Inside a duplex fibre port, something must grip two SC plugs and let them go when their outer grips are pulled. Datum in mm: x back from the ferrule stops; sideways and height from each port's axis.

- Port axes 12.7 apart.
- Each plug is held behind its frame at x = -6.85 by two edges 5.7 apart. The frame needs 7 between the latches behind those edges.
- The plug's grip lifts each latch outward by its ends, between 2.0 and 2.6 above and below the axis.
- Swing room: to 5.6 sideways, ±2.8 in height.
- Seat: a housing groove from x = 1.75 to 3.0, 22.4 wide and 9.4 high.
- Optical barrels, 4.6 diameter, pass through the seat; their collars lie behind it.
- Each plug's spring pulls with about 10 N.
- Up to 70 °C, repeated plugging, at most two side cores in the tool.
- 100,000 a year, each serving both ports.

The latches must flex often and keep their spring at 70 °C, so the clip is unfilled PPSU, moulded in one piece for both ports.

Four hooks stand on a plate 1.1 mm thick, which drops into the housing's groove. Two bores of 4.7 mm let the barrels through. Each hook is 1.05 mm thick and 8.65 mm long, and its barb is 0.85 mm deep. Opening it fully strains the root by 3 x 0.85 x 1.05 / (2 x 8.65²) = 1.8%, where PPSU yields at about 7%. A radius of 0.6 mm eases the inner side of the root.

The shank is 3.9 mm high, but the head widens to 5.2 mm. These ears are what the plug's grip lifts. The hooks stand 7.4 mm apart, which leaves the frame some play.

The mould parts through the middle of the hooks, which have no undercuts that way. Only the two bores need a slide, and one serves both.

CAD program (CadQuery, mm):

```python
"""SC clip. Here x = 0 lies 1 mm behind the ferrule stops, and y = 0 midway between the two ports."""

import cadquery as cq

DRAFT = 1
PORT_Y = 6.35
FERRULE_STOP = -1
BARREL_D = 4.6
HOOK_X, HOOK_TIP, HOOK_GAP, HOOK_SPAN = FERRULE_STOP - 6.85, -10.2, 5.7, 7.4  # 7 with the clip's play taken up
HOOK_T, HOOK_H, HOOK_R, EAR_H = 1.05, 3.9, 0.6, 5.2  # the plug's grip lifts a hook by the ears of its head
CLIP_X, CLIP_T, CLIP_HALF_W, CLIP_HALF_H = 0.8, 1.1, PORT_Y + HOOK_SPAN / 2 + HOOK_T, 4.6
SIDES = (1, -1)


def clip_bores():
    return (
        cq.Workplane("YZ", origin=(CLIP_X, 0, 0))
        .pushPoints([(PORT_Y, 0), (-PORT_Y, 0)])
        .circle(BARREL_D / 2 + 0.05)
        .extrude(CLIP_T)
    )


def hooks(outline):
    return [[(x, port * PORT_Y + side * y) for x, y in outline] for port in SIDES for side in SIDES]


# Four hooks for two SC plugs, IEC 61754-4
barb, inner, outer = HOOK_GAP / 2, HOOK_SPAN / 2, HOOK_SPAN / 2 + HOOK_T
nose = [(HOOK_X - 0.6, barb), (HOOK_TIP, inner), (HOOK_TIP, outer - 0.5), (HOOK_X, outer - 0.15)]
plate_x = CLIP_X + CLIP_T / 2

clip = cq.Workplane("XY", origin=(plate_x, 0, 0)).rect(CLIP_T, 2 * CLIP_HALF_W).extrude(HOOK_H / 2)
for hook in hooks([(CLIP_X, inner), (HOOK_X, inner), (HOOK_X, barb), *nose, (HOOK_X + 1, outer), (CLIP_X, outer)]):
    clip = clip.union(cq.Workplane("XY").polyline(hook).close().extrude(HOOK_H / 2))
clip = (
    clip.edges("|Z")
    .filter(lambda e: abs(e.Center().x - CLIP_X) < 0.01 and abs(e.Center().y) < CLIP_HALF_W - 0.01)
    .fillet(HOOK_R)
)
clip = clip.edges("|Z and >X").fillet(0.3)

for ear in hooks([(HOOK_X, barb + 0.3), (HOOK_X - 0.3, barb), *nose]):
    clip = clip.union(cq.Workplane("XY").polyline(ear).close().extrude(EAR_H / 2))

# A pad that narrows away from the hooks, with its corners and far edge rounded
pad = (
    cq.Workplane("XY", origin=(plate_x, 0, HOOK_H / 2))
    .rect(CLIP_T, 2 * CLIP_HALF_W)
    .extrude(CLIP_HALF_H - HOOK_H / 2, taper=DRAFT)
    .edges("not #Z")
    .fillet(0.4)
    .faces(">Z")
    .edges()
    .fillet(0.3)
)

result = clip.union(pad).mirror("XY", union=True).cut(clip_bores())
```
